The lid of a lifter's control box carries five push switches: power, apply, enable, release and test. The box is an aluminium sleeve, 110 x 140 mm outside with 5 mm corners, and has M3 threads in its corners at (±50, ±65) mm from its centre. The operator stands at a 140 mm side, toward -x. Each switch has a 16 mm thread, a 21 mm bezel and a nut 19 mm across flats. Enable and release are pressed together to let the load go, so one careless push must not reach both. Dry use with gloved hands; 600 a year.

A flat plate is enough, and laser cutting places nine holes in one pass. I use 2 mm aluminium sheet, which the switch nuts clamp easily, with powder coating for wear.

It measures 109 x 139 mm with 4.5 mm corners, 0.5 mm inside the sleeve all round, so no edge stands out to catch a sleeve. Four 3.4 mm holes take the M3 screws.

Apply, enable and release stand in a row along the operator's side, about 28 mm from the centre line. Enable and release are 56 mm apart, which leaves 35 mm between their bezels: one fingertip cannot cover both. A gloved palm can: it is about 90 mm wide, and the two bezels span only 77 mm. So release stands in a guard ring, a separate piece turned from aluminium. Its 1.5 mm floor has a 16.4 mm hole and is clamped under the 21 mm bezel; the ring is 25 mm inside to admit a gloved finger and stands 8 mm above the button, so a palm laid across both presses enable alone. At 29 mm outside, it clears the bezel of test by 7.8 mm. Power is on the far side, out of the way of working hands, and test sits between the others.

The switch holes are 16.4 mm. The closest two are 33 mm apart, so there is room to turn a 19 mm nut beneath.

The part in build123d (millimetres):

```python
"""Button panel."""

from build123d import *

def both(half):
    return -half, half


CLEAR = {3: 3.4, 4: 4.5, 5: 5.5, 6: 6.6, 8: 9, 10: 10.5, 12: 12.5}  # clearance holes
BOX_L = 110
BOX_W = 140
BOX_R = 5
BOX_LID_T = 2
BOX_SCREWS = [(x, y) for x in both(BOX_L / 2 - BOX_R) for y in both(BOX_W / 2 - BOX_R)]
BUTTON_D, BUTTONS = 16, {"power": (29, -46), "apply": (-28, 46), "enable": (-28, 10), "release": (-30, -46), "test": (-10, -20)}  # release also clamps a guard ring, 29 outside

with BuildPart() as part:
    with BuildSketch():
        RectangleRounded(BOX_L - 1, BOX_W - 1, BOX_R - 0.5)
        with Locations(*BUTTONS.values()):
            Circle(BUTTON_D / 2 + 0.2, mode=Mode.SUBTRACT)
        with Locations(*BOX_SCREWS):
            Circle(CLEAR[3] / 2, mode=Mode.SUBTRACT)
    extrude(amount=BOX_LID_T)

result = part.part
```
